- Job: hold the output horn of a micro servo still on a deck rail, so that the servo's case swings and carries a rake 106 mm long.
- Datum: the servo's axis, which is level and square to the rail's side. Sizes in mm.
- Horn: flat face, two tapped M2 holes 7 to either side of the axis.
- Rake: its paddle is 110 wide, with its middle 19.5 from the plane of the horn's face, on the servo's side.
- Rail: aluminium wall 1 thick, its outer face in the same plane as the horn's face. Two M3 holes, 28 and 44 behind the axis and 1 below it.
- The deck's underside is 7 above the axis, and the rail's lower edge 8.9 below. Nothing may hang lower than the rail, as ships pass there.
- Torque: 0.1 N m rated, 0.31 N m when the servo stalls.
- Splashed with pool water.
- One a year.

Horn and rail share one plane, so a single straight plate joins them, with no step and no bend. It is sintered PA12, 3 mm thick, which doesn't corrode and needs no tooling for one piece.

Height is what the neighbours limit. A 14 mm plate centred on the rail's holes ends 1 mm under the deck and 0.9 mm above the rail's lower edge, so a ship can't catch on it. It is 61 mm long, from 11 mm ahead of the axis to 6 mm behind the last bolt.

The horn's screws pass 2.4 mm holes and the rail's bolts 3.4 mm holes.

A stalled servo bends the plate on edge, where it is strongest, and also on the flat, as the rake stands to one side of it. The rake's tip then presses with 0.31 / 0.106 = 2.9 N. At the first bolt hole, 28 mm back, the moment is at most 310 + 2.9 x 28 = 391 N mm. With the hole taken out the section is 97 mm³, so the stress on edge is 4 MPa. If the paddle catches at its far end, 19.5 + 55 + 1.5 = 76 mm from the middle of the plate's thickness, the same force bends the plate on the flat with 2.9 x 76 = 220 N mm. There the section is only 10.6 x 3² / 6 = 15.9 mm³, which adds 14 MPa. The sum is at most 18 MPa, under half of the 45 MPa or so at which sintered PA12 breaks.

The model, in build123d:

```python
"""Rake bracket."""

from functools import cache
from build123d import *

CUT = Mode.SUBTRACT
M3_CLEAR = 3.4
M2_CLEAR = 2.4
RAIL_HOLE_Z = 182
MICRO_HORN = 7
HUB_T = 3
RAKE_Y = -16
RAKE_Z = 183
BRACKET_H, BRACKET_BOLT_YS = 14, (12, 28)  # one straight plate in line with the rail


@cache
def make_rake_bracket():
    """Bolted to the right rail; the servo's horn is screwed to its nose.

    The origin is on the servo's axis, in the plane of the horn's face; x runs back along the rail and y runs down.
    """
    nose, reach, drop = MICRO_HORN + 4, BRACKET_BOLT_YS[1] + 6 - RAKE_Y, RAKE_Z - RAIL_HOLE_Z
    with BuildPart() as bracket:
        with BuildSketch():
            with Locations((-nose, drop)):
                RectangleRounded(nose + reach, BRACKET_H, 2, align=(Align.MIN, Align.CENTER))
            with Locations([(y - RAKE_Y, drop) for y in BRACKET_BOLT_YS]):
                Circle(M3_CLEAR / 2, mode=CUT)
            with GridLocations(2 * MICRO_HORN, 0, 2, 1):
                Circle(M2_CLEAR / 2, mode=CUT)
        extrude(amount=HUB_T)
    return bracket.part


result = make_rake_bracket()
```
